Maintenance staff change a backup battery through a hatch in the top of a robot. This part covers the hatch. The datum is the hatch's centre.

- Opening: 61 × 40 mm, corner radius 8 mm, in a flat plate.
- Four M4 threads on 94 × 28 mm, in metal stops 7.1 mm across that stand 2 mm above the plate.
- Four pressed-in standoffs on 72 × 28 mm end level with the plate's surface; they must be covered too.
- A foam seal, 3 mm thick, lies between and is squeezed down to the stops.
- Room: screw heads stand 59 mm away at both ends. A hood's foot is 30 mm away on one long side; the other side is free for 31 mm.
- No wire may be attached to it, as the battery is changed with the power on.
- Dust and damp wiping; 300 a year.

A flat lid is enough, since the stops set the seal's height and nothing hangs from it. It is laser-cut from 3 mm 5052 aluminium, tumbled and powder-coated.

The length follows from what must lie beneath the seal. The standoffs are 36 mm from the centre and the screws 47 mm, so the lid runs to 54 mm and stays 5 mm clear of the screw heads beyond its ends. Its width of 54 mm leaves a band of 7 mm for the foam along each long side of the opening, and 3 mm to the hood's foot.

The four holes are 4.5 mm, which gives the M4 screws some freedom over stops that were pressed in one by one. The lid then rests on metal at each screw, so tightening cannot crush the foam. The corners are rounded to 10 mm, which is kinder to hands and cloths.

CAD program (OpenSCAD, mm):

```openscad
// Battery lid.

$fn = 96;

eps = 0.01;

clear_m4 = 4.5;
lid_size = [108, 54];
lid_corner = 10;
lid = 3;
lid_screws = [94, 28];

module grid(size) {
    for (p = [[1, 1], [-1, 1], [-1, -1], [1, -1]])
        translate([p[0] * size[0] / 2, p[1] * size[1] / 2])
            children();
}

module lid_outline() {
    difference() {
        offset(r = lid_corner)
            square([lid_size[0] - 2 * lid_corner, lid_size[1] - 2 * lid_corner], center = true);
        grid(lid_screws)
            circle(d = clear_m4);
    }
}

linear_extrude(height = lid)
    lid_outline();
```
